The robot's two rear drive axles are separate studs, one in each side frame, and their inner ends want to tip as track and chain pull. Please join them into one beam across the underside of the machine.

Between the faces at the two inner ends there are 330 mm. Each axle comes through its face on the common centre line with an M16 thread that projects 24 mm. The bending moment at each end reaches about 60 N m by estimate. Nothing else comes within 50 mm of the centre line. It hangs below the hull, in mud and spray. 60 a year.

A straight round bar does this: 330 mm long, with its end faces square to the axis, so that the axles clamp against them and the joint carries bending through the faces and not the threads alone.

Each end is tapped M16 for 28 mm, which swallows the 24 mm of stud before it bottoms. That is one and a half diameters of engagement, sensible in aluminium.

The diameter is 35 mm. At the threaded ends a ring of 35 outside and 16 inside remains, with a section modulus of about 4,030 mm³, so 60 N m gives 15 MPa. The diameter is there for a broad clamping face more than for strength.

6061-T6 keeps it light. It is turned between chuck and centre, tapped from both ends and anodised against the spray, with the threads masked.

The model, in build123d:

```python
"""Axle tie."""

import math
from build123d import *

def polar(at, length, angle):
    return (at[0] + length * math.cos(math.radians(angle)), at[1] + length * math.sin(math.radians(angle)))


def bearing_to(a, b):
    return math.degrees(math.atan2(b[1] - a[1], b[0] - a[0]))


PITCH = {3: 0.5, 4: 0.7, 5: 0.8, 6: 1, 8: 1.25, 10: 1.5, 12: 1.75, 16: 2}
HULL_Y = 175
TUG_T = 10
TIE_D, TIE_HALF = 35, HULL_Y - TUG_T


def outline(*corners):
    """A face through corners (x, y), or (x, y, radius)."""
    with BuildSketch() as sketch:
        with BuildLine():
            Polyline(*[c[:2] for c in corners], close=True)
        make_face()
        for c in corners:
            if len(c) > 2 and c[2]:
                fillet(sketch.vertices().sort_by_distance((*c[:2], 0))[0], c[2])
    face = sketch.sketch.face()
    return face if face.normal_at().Z > 0 else -face


def section(*corners):
    """Half a section about z through (r, z), or (r, z, chamfer); a negative chamfer is a radius."""
    points = []
    for before, c, after in zip(corners[-1:] + corners[:-1], corners, corners[1:] + corners[:1]):
        if len(c) > 2 and c[2] > 0:
            points += [polar(c[:2], c[2], bearing_to(c, other)) for other in (before, after)]
        else:
            points.append((*c[:2], -c[2]) if len(c) > 2 else c)
    return Plane.XZ * outline(*points)


def face_at(at, way, x_dir=None):
    """A place on a face that looks along way."""
    return Location(Plane(at, x_dir=x_dir, z_dir=way))


def drill(places, d, depth=None):
    """Holes from these places down their z; a blind one ends in the drill's point."""
    tool = Solid.revolve(section((0, 1), (d / 2, 1), (d / 2, -depth), (0, -depth - 0.3 * d)), 360, Axis.Z) if depth else Solid.make_cylinder(d / 2, 400, Plane((0, 0, -200)))
    with Locations(*places):
        add(tool, mode=Mode.SUBTRACT)


def pierce(places, d, depth):
    """Flat-ended holes from these places down their z: counterbores, and holes through one wall."""
    with Locations(*places):
        add(Solid.make_cylinder(d / 2, depth + 1, Plane((0, 0, -depth))), mode=Mode.SUBTRACT)


def tap(places, m, depth):
    """Blind threads, drilled three pitches deeper."""
    pierce(places, m, depth)
    drill(places, round(m - PITCH[m], 1), depth + 3 * PITCH[m])


def underside(points):
    return [face_at(p, (0, 0, -1)) for p in points]


with BuildPart() as tie:
    revolve(section((0, 0), (TIE_D / 2, 0, 0.5), (TIE_D / 2, 2 * TIE_HALF, 0.5), (0, 2 * TIE_HALF)), Axis.Z)
    tap([(0, 0, 2 * TIE_HALF), *underside([(0, 0, 0)])], 16, 28)

result = tie.part
```
